At the end of a robot's arm, a 22 mm round steel tube has to carry a cross shaft, from which two rods hang. The shaft runs square to the tube, 24 mm below the tube's axis. It turns in two flanged ball bearings, 19 mm outside and 5 mm wide, whose flanges must bear on faces 36 mm apart. The rods' forks leave 72 mm between them. A 4 mm pin, parallel to the shaft and straight above it, goes through the tube's wall on its axis to set the angle. The joint takes 106 N in any direction, reversing 70 times a minute, and it rides on the fast end of the arm, so grams count. Fitters must be able to take it off the tube. It works in grit and wet; 60 a year.

Because the block swings with the arm, I make it of aluminium and keep the metal close round the two bores. It is milled from 6061-T6: first round the tube's bore, then across it for the bearings.

The width is 36 mm, set by the bearing flanges, and the length along the tube is 25 mm. That leaves 3.0 mm beside the bearing bore and 3.5 mm between it and the tube. One straight bore of 18.98 mm takes both bearings with a light press, so they line up.

To come off the tube, the block is split. A 1.5 mm slit runs up from the tube's bore between two ears, and one M5 screw 18 mm above the tube's axis closes it. The ears are narrower than the body, 20 mm, with a 7 mm radius at their root, where they flex. On the head's side the screw's 10 mm seat cuts over 2 mm into that radius and leaves a sharp corner, 5 mm from the screw's axis. With 5 kN in the screw the ear, 9.25 mm thick and 25 mm long, bends there at about 70 MPa, a quarter of the alloy's yield, so it holds.

The pin's hole is 3.97 mm, so the pin stays in the block until it is driven inward to free the tube. The slit is cut last, while the bores are still round.

The model, in CadQuery:

```python
"""Elbow block. The tube lies along X and the cross shaft along Z; Y points down, from the tube's axis to the shaft."""

import math

import cadquery as cq

LEAD_IN = 0.5
CLEAR = {3: 3.4, 4: 4.5, 5: 5.5, 8: 9, 12: 13}
PRESS = 0.03
ARM_D = 22
DOWEL_D = 4
DOWEL_SEAT = DOWEL_D - PRESS
ELBOW_DROP = 24  # from the tube's axis to the cross shaft
BLOCK_W, BLOCK_T, BLOCK_CORNER, HEAD_SEAT = 36, 25, 5, 10
EAR_W, EAR_TOP, EAR_SCREW, EAR_ROOT, SLIT = 20, 24, 18, 7, 1.5
PIVOT_OD = 19
PIVOT_SEAT = PIVOT_OD - 0.02  # a light press


def bore(diameter, depth, origin):
    """A round cutter that goes along +Z from its origin."""
    return cq.Workplane("XY", origin=origin).circle(diameter / 2).extrude(depth)


def is_rim(edge):
    return any(abs(2 * edge.radius() - diameter) < 0.001 for diameter in (ARM_D, PIVOT_SEAT))


def elbow_outline():
    """The elbow block seen along the tube: x toward the cross shaft, y along it."""
    r = BLOCK_W / 2
    end = ELBOW_DROP + BLOCK_T / 2
    root = -math.sqrt(r**2 - (EAR_W / 2) ** 2)  # where the ear meets the round
    mid_x, mid_y = -r * math.sin(math.radians(30)), r * math.cos(math.radians(30))
    return (
        cq.Workplane("YZ")
        .moveTo(end, -r)
        .lineTo(0, -r)
        .threePointArc((mid_x, -mid_y), (root, -EAR_W / 2))
        .lineTo(-EAR_TOP, -EAR_W / 2)
        .lineTo(-EAR_TOP, EAR_W / 2)
        .lineTo(root, EAR_W / 2)
        .threePointArc((mid_x, mid_y), (0, r))
        .lineTo(end, r)
        .close()
    )


block = (
    elbow_outline()
    .extrude(BLOCK_T / 2, both=True)
    .edges("|X")
    .filter(lambda edge: -EAR_TOP + 1 < edge.Center().y < -1)
    .fillet(EAR_ROOT)
    .edges("|Z")
    .chamfer(BLOCK_CORNER)
)

block = (
    block.cut(cq.Workplane("YZ").circle(ARM_D / 2).extrude(BLOCK_T, both=True))
    .cut(bore(PIVOT_SEAT, 2 * BLOCK_W, (0, ELBOW_DROP, -BLOCK_W)))
    .edges("%CIRCLE")
    .filter(is_rim)
    .chamfer(LEAD_IN)
)

block = (
    block.cut(bore(DOWEL_SEAT, BLOCK_W / 2, (0, 0, -BLOCK_W / 2)))
    .cut(bore(5, EAR_W, (0, -EAR_SCREW, -EAR_W / 2)))
    .cut(bore(CLEAR[5], EAR_W / 2, (0, -EAR_SCREW, -EAR_W / 2)))
    .cut(bore(HEAD_SEAT, BLOCK_W, (0, -EAR_SCREW, -EAR_W / 2 - BLOCK_W)))
    .cut(cq.Workplane("XY").box(2 * BLOCK_T, EAR_TOP, SLIT).translate((0, -EAR_TOP / 2, 0)))
)

result = block
```
